- Spins a drone's propeller at up to 5,500 rpm; 360 a year.
- Heights are in mm from the top of the motor's 5 mm base flange, up positive.
- Two ball bearings, bore 8: from -5 to 0 and from 8 to 13. The shaft must slide out of them for service.
- Motor bell: bore 8 from 13 to 18.4, then a recess 10.2 across up to its top face at 20. The bell must stay fixed on the shaft.
- Propeller: bore 6, from 20 to 24.5, resting on the bell's top face. A clamp plate with the same bore lies on it. Both need centring.
- The propeller is screwed to the bell, so no torque passes through the shaft.
- Lift: 60 N upward, from bell to shaft to the lower bearing's underside, where a 0.5 shim and a 0.7 E-clip for a 6 mm groove fit.
- Outdoors, in rain.

Lift, centring and easy removal each get their own diameter. The material is 303 stainless, which resists rain and turns cleanly; journal and press seat are ground afterwards.

The journal is 7.99 mm, a sliding fit in the bearings. Above them the shaft grows to 8.03 mm and is pressed into the bell. A 10 mm head, 1.5 mm thick, sits in the bell's recess, so lift pulls on a shoulder and not on the press fit. It ends 0.1 mm below the bell's top face, so the propeller rests on the bell alone.

At the lower end a 6 mm groove takes the clip. It is the smallest section on the lift's path, and 60 N / 28 mm2 is only 2 MPa there.

The 5.95 mm pilot runs up to 25.5 mm: through the propeller and 1 mm into the clamp plate.

CAD program (OpenSCAD, mm):

```openscad
// Motor shaft.

$fn = 96;

base_t = 5;
base_tube_h = 13;
bell_hub_z = 20;

// g6 in the bearings, tight in the bell
shaft_d = 8;
shaft_play = 0.01;
shaft_press = 0.03;
shaft_head_d = 10;
shaft_head = 1.5;

shaft_pilot_d = 5.95;
shaft_top_z = 25.5;
shaft_end_z = -8;

// DIN 6799 size 6
shim_t = 0.5;
clip_t = 0.7;
clip_groove_d = 6;

shaft_seat_z = bell_hub_z - shaft_head - 0.1;  // underside of its head
clip_z = -base_t - shim_t - clip_t;

// From the clip's end up to the propeller's pilot.
module shaft_profile() {
    r = (shaft_d - shaft_play) / 2;
    press = (shaft_d + shaft_press) / 2;
    pilot = shaft_pilot_d / 2;
    head = shaft_head_d / 2;
    groove = clip_groove_d / 2;
    low = clip_z;
    high = clip_z + clip_t + 0.1;

    polygon([
        [0, shaft_end_z],
        [r - 0.4, shaft_end_z],
        [r, shaft_end_z + 0.4],
        [r, low],
        [groove, low],
        [groove, high],
        [r, high],
        [r, base_tube_h],
        [press, base_tube_h + 0.5],
        [press, shaft_seat_z],
        [head, shaft_seat_z],
        [head, shaft_seat_z + shaft_head],
        [pilot, shaft_seat_z + shaft_head],
        [pilot, shaft_top_z - 0.5],
        [pilot - 0.5, shaft_top_z],
        [0, shaft_top_z]
    ]);
}

rotate_extrude() shaft_profile();
```
